Right-hand side cover of a factory delivery cart, with a light signal that shows which way it drives. Datum: on the floor midway between the drive wheels; x left, y rearward, z up, in mm.
- Outer face at x = -235; deck's underside at z = 211; the next cover starts at y = 200.
- Above: the deck's rim hangs down to z = 204, with its inner face at x = -236. A bar under the deck reaches down to z = 199, with its outer face at x = -232.5, from y = -115 to 175. Between them they hold the cover's top edge.
- Below: a floor plate's underside at z = 48, with M3 threads at x = -224, y = -135, 90 and 185. Its wheel opening reaches out to x = -216.5.
- In front: a bulkhead's rear face at y = -157. An M4 screw comes through it from ahead at x = -224, z = 167.
- Inside: a light bar on two M3 studs 224 apart, centred at y = -17, z = 160.5. It lights 206 x 20.
- The frame is welded, so its threads scatter a little.
- 200 a year, painted.

The visible flank should carry no screw heads, so all fixings move to folded edges. The panel is 1.5 mm DC01, laser-cut and bent.

An 18 mm hem turns in under the floor plate and ends at x = -217, just short of the wheel opening. Its holes are 3.8 mm for M3, which takes up the scatter of a welded frame. A 20 mm return at the front lies on the bulkhead and holds an M4 clinch nut. The panel ends 1 mm below the deck and 0.8 mm before the next cover, so paint doesn't rub.

The signal is cut straight into the sheet, 17 mm high and 202 long: an arrowhead that points forward, then a bar. An 8 mm slanted web between them sets the arrowhead apart and ties the sheet above the windows to the sheet below. Both windows lie inside the lit area, and 3 mm holes beyond their ends take the light bar's studs.

The model, in build123d:

```python
"""Right panel."""

from build123d import *

SKIN = 1.5
FRAME = 3
SEAM = 0.8
CLINCH = {3: (4.2, 6.3, 1.5), 4: (5.4, 7.9, 2), 5: (6.4, 8.7, 2), 6: (8.7, 11, 4)}  # self-clinching nuts: hole, body, height
FLOAT = {3: 3.8, 6: 7.5}  # wide holes, where a pattern of screws spans several welded pieces
HALF_W = 235
FLOOR_Z = 48
DECK_Z = 211
FLOOR_TOP = FLOOR_Z + FRAME
SKIRT_Z = FLOOR_Z - SKIN
COVER_TOP = DECK_Z - 1
BULKHEAD_Y = 160  # the bulkhead's front face, ahead of the datum
BAY_Y = BULKHEAD_Y - FRAME
HEM, RETURN, EDGE_SCREW_X = 18, 20, 224  # the side panels' bottom and front flanges
REAR_SEAM_Y = 200
LIGHT_Y, LIGHT_Z, LIGHT_H = (-118, -72, -66, 84), 160.5, 17
BAR_Y = -17
BAR_PITCH = 224
UP = (0, 0, 1)
DOWN = (0, 0, -1)
AHEAD = (0, -1, 0)
SIDES = {"left": 1, "right": -1}
BOTH = (1, -1)
HANGS = (Align.CENTER, Align.CENTER, Align.MAX)


def level(z):
    return Plane.XY.offset(z)


def across(y):
    """Sketch x and z; extrudes forward."""
    return Plane.XZ.offset(-y)


def along(x):
    """Sketch y and z; extrudes to the left."""
    return Plane.YZ.offset(x)


def seat(at, way=UP):
    """The face that a fastener bears on, with its z pointing out of the work."""
    return Plane(at, x_dir=(0, 1, 0) if way[0] else (1, 0, 0), z_dir=way).location


def grid(place, dx, dy=0):
    """Two or four seats about a place."""
    return [place * Pos(s * dx / 2, t * dy / 2) for t in (BOTH if dy else (0,)) for s in (BOTH if dx else (0,))]


def deeper(seats, depth):
    return [s * Pos(0, 0, -depth) for s in seats]


def within(places, seats):
    return [place * s for place in places for s in seats]


def drill(d, depth, seats):
    with Locations(*seats):
        Cylinder(d / 2, depth, align=HANGS, mode=Mode.SUBTRACT)


def headings(path):
    return [(Vector(b) - Vector(a)).normalized() for a, b in zip(path, path[1:])]


def left_of(path, distance):
    ways = headings(path)
    lefts = [Vector(-w.Y, w.X) for w in (ways[0], *ways, ways[-1])]
    return [Vector(p) + (a + b) * (distance / (1 + a.dot(b))) for p, a, b in zip(path, lefts, lefts[1:])]


def bent(plane, path, thickness, radius=None):
    """The section of a bent sheet whose metal lies to the left of the path. The inside radius is one thickness unless given, for all bends or for each."""
    ways, near, far = headings(path), left_of(path, 0), left_of(path, thickness)
    radii = radius if isinstance(radius, list) else [radius or thickness] * (len(path) - 2)
    with BuildSketch(plane) as section:
        Polygon(*near, *far[::-1], align=None)
        for k, r in enumerate(radii, 1):
            inner, outer = (far[k], near[k]) if ways[k - 1].cross(ways[k]).Z > 0 else (near[k], far[k])
            fillet(section.vertices().sort_by_distance(inner)[0], r)
            fillet(section.vertices().sort_by_distance(outer)[0], r + thickness)
    return section.sketch


LIGHTS = [seat((s * (HALF_W - SKIN), BAR_Y, LIGHT_Z), (-s, 0, 0)) for s in BOTH]
SLOT_SCREWS = grid(seat((0, -BULKHEAD_Y, 167), AHEAD), 2 * EDGE_SCREW_X)
HEM_SCREWS = {name: [seat((s * EDGE_SCREW_X, y, SKIRT_Z), DOWN) for y in ys] for name, s, ys in (("left", 1, (-135, -90, 90)), ("right", -1, (-135, 90, 185)), ("switch", 1, (116, 190)))}
LIGHT_STUDS = grid(Pos(0, 0, -SKIN), BAR_PITCH)


def side_sheet(side, front, rear, screws):
    """A flat flank with its bottom flange, which is screwed under the floor pan."""
    path = [(side * (HALF_W - HEM), SKIRT_Z), (side * HALF_W, SKIRT_Z), (side * HALF_W, COVER_TOP)]
    extrude(bent(across(rear), path[::side], SKIN), rear - front)
    drill(FLOAT[3], SKIN, screws)


name = "right"
rear = REAR_SEAM_Y - SEAM

side, (tip, short, long, end), half = SIDES[name], LIGHT_Y, LIGHT_H / 2
front = 5 - BAY_Y
with BuildPart() as panel:
    side_sheet(side, front, rear, HEM_SCREWS[name])
    path = [(side * (HALF_W - RETURN), -BAY_Y), (side * HALF_W, -BAY_Y), (side * HALF_W, front)]
    extrude(bent(level(COVER_TOP), path[::side], SKIN), FLOOR_TOP + 0.5 - COVER_TOP)
    drill(CLINCH[4][0], FRAME + SKIN, SLOT_SCREWS)
    with BuildSketch(along(side * HALF_W)), Locations((0, LIGHT_Z)):  # an arrow and a bar of light
        Polygon((tip, 2), (tip + 8, -half), (short, -half), (short - 2, half), (tip + 8, half), align=None)
        Polygon((long + 2, -half), (end, -half), (end, half), (long, half), align=None)
    extrude(amount=SKIN, both=True, mode=Mode.SUBTRACT)
    drill(3, SKIN, within(LIGHTS, deeper(LIGHT_STUDS, -SKIN)))

result = panel.part
```
